- Cross member in the welded floor frame of a wafer stage; 24 a year.
- One copy joins two upright posts, 177.8 mm square, at the rear. Another joins two side members, 177.8 mm wide and 127 mm high, at mid-length. In both places the facing surfaces are 1,404.2 mm apart. Posts and side members have corners rounded to 14 mm. At the rear, a foot plate as wide as the post reaches 12 mm in from each post's face, right under the tube's end.
- Its top must lie 193 mm above the floor, level with the side members.
- The rear copy carries a deck with two air springs of 8 kN each, 338 mm left and 282 mm right of its middle. The springs' line lies 35 mm forward of the posts' centre line.
- Dry indoor room. The joints are permanent and closed all round.

The springs set the size. With its ends taken as hinged, the tube sees 7.7 kN × 420 mm = 3.2 kN m. A rectangular S235 tube, 177.8 mm wide, 127 mm high and 9.5 mm thick, has a section modulus of about 208 cm³, so the stress is 16 MPa and the sag about 0.25 mm. Stiffness matters here, not strength.

A closed section also suits the 35 mm offset: 16 kN × 35 mm = 560 N m of twist gives under 2 MPa of shear. An open channel would twist far more.

The outline matches the side members, so the tops run level and the ends are plain square cuts, 1,404.2 mm apart, welded all round. That leaves sawing and one drilled hole. The 6.6 mm hole in the middle of the underside lets hot air out while the last weld closes the tube. It is painted with the frame.

Fillets alone won't close the ends. Two walls of each end face a rounded corner: the side walls at the posts, the top and bottom at the side members. There the gap opens from 0.7 mm at the wall's inside to 14 mm at its outside, and is filled as a flare groove weld. The side members butt against the rear posts' front faces and cover the front groove there, so that one is filled and ground flush before they go on. At the posts the foot plates cover the lower seam, so the underside is welded to their edges instead.

The part in CadQuery (millimetres):

```python
"""Cross tube, lying along x. The origin is its middle, 129.5 mm above the floor."""

import cadquery as cq

POST_TUBE = (177.8, 177.8, 9.525, 14)
FRAME_TUBE = (177.8, 127, 9.525, 14)
POST_X = 791
CROSS_LENGTH = 2 * POST_X - POST_TUBE[0]


def tube(section, length):
    width, height, wall, radius = section
    walls = cq.Workplane("XY").box(length, width, height).edges("|X").fillet(radius)
    bore = (
        cq.Workplane("XY")
        .box(length, width - 2 * wall, height - 2 * wall)
        .edges("|X")
        .fillet(radius - wall)
    )
    return walls.cut(bore)


member = tube(FRAME_TUBE, CROSS_LENGTH)
vent = (
    cq.Workplane("XY", origin=(0, 0, -FRAME_TUBE[1] / 2))
    .circle(6.6 / 2)
    .extrude(FRAME_TUBE[2])
)

result = member.cut(vent)
```
